- The only piece of a magnet gripper that touches the steel sheet. It wears, and the user changes it by hand.
- Datum: the sheet's surface, z up, on the gripper's axis.
- It sits round a metal nose: 40 mm across from z = 0.3 to 3, then a neck 37 mm across up to z = 6, where a flat 52 mm square begins.
- Magnets behind the nose pull the sheet on with about 135 N. The nose must not touch the sheet under that pull.
- After release the sheet must drop at once; no more than 0.3 N may hold it.
- Sheets are wet with drawing oil, chlorinated types included; -10 to 60 °C.
- 3,000 a year, plus spares.

Chlorinated oil can swell nitrile, so the pad is fluororubber. It is a ring 51.8 mm across and 6 mm high, just inside the square above it.

An inner lip 3 mm high grips the neck. Both bores are 0.3 mm under the metal, so the ring stays stretched. To go on, the lip's 36.7 mm bore opens to 40 mm, a stretch of 9 %, and a 1 mm chamfer leads it over the nose. No tool or glue is needed.

About 700 mm² of rubber meets the sheet: 135 / 700 = 0.19 MPa, which should press the pad in by about 0.15 mm, half of the 0.3 mm available.

A closed ring would act as a suction cup: only 10 kPa of vacuum over its 39.7 mm opening holds 12 N. Eight radial vee grooves, 2.6 mm wide and about 1 mm deep, let air in and oil out. The mould parts at the back, so no flash stands on the working face.

The part in CadQuery (millimetres):

```python
"""Pad. Origin in the face that meets the sheet."""

import cadquery as cq

PAD_D = 51.8
PAD_H = 6
PAD_EDGE_R = 0.3
PAD_LEAD_IN = 1  # on the lip
PAD_STRETCH = 0.3  # on the nose
PAD_GROOVES = 8  # they drain oil and let air in, so that the sheet doesn't cling
PAD_GROOVE_W, PAD_GROOVE_R = 2.6, 0.6  # a square vee with a round root
NOSE_D = 40
NECK_D, NECK_H = 37, 3  # groove for the pad's lip


def pad_groove():
    """One groove, from the axis out along x."""
    return (
        cq.Workplane("YZ")
        .polygon(4, PAD_GROOVE_W)
        .extrude(PAD_D)
        .edges("|X")
        .edges(">Z")
        .fillet(PAD_GROOVE_R)
    )


vee = pad_groove().translate((NECK_D / 2, 0, 0))
pad = (
    cq.Workplane("XY")
    .circle(PAD_D / 2)
    .extrude(PAD_H)
    .faces("<Z")
    .edges()
    .fillet(PAD_EDGE_R)
    .faces(">Z")
    .workplane()
    .hole(NECK_D - PAD_STRETCH)
    .faces(">Z")
    .edges(cq.selectors.RadiusNthSelector(0))
    .chamfer(PAD_LEAD_IN)
    .faces("<Z")
    .workplane()
    .hole(NOSE_D - PAD_STRETCH, PAD_H - NECK_H)
)
for i in range(PAD_GROOVES):
    pad = pad.cut(vee.rotate((0, 0, 0), (0, 0, 1), i * 360 / PAD_GROOVES))

result = pad
```
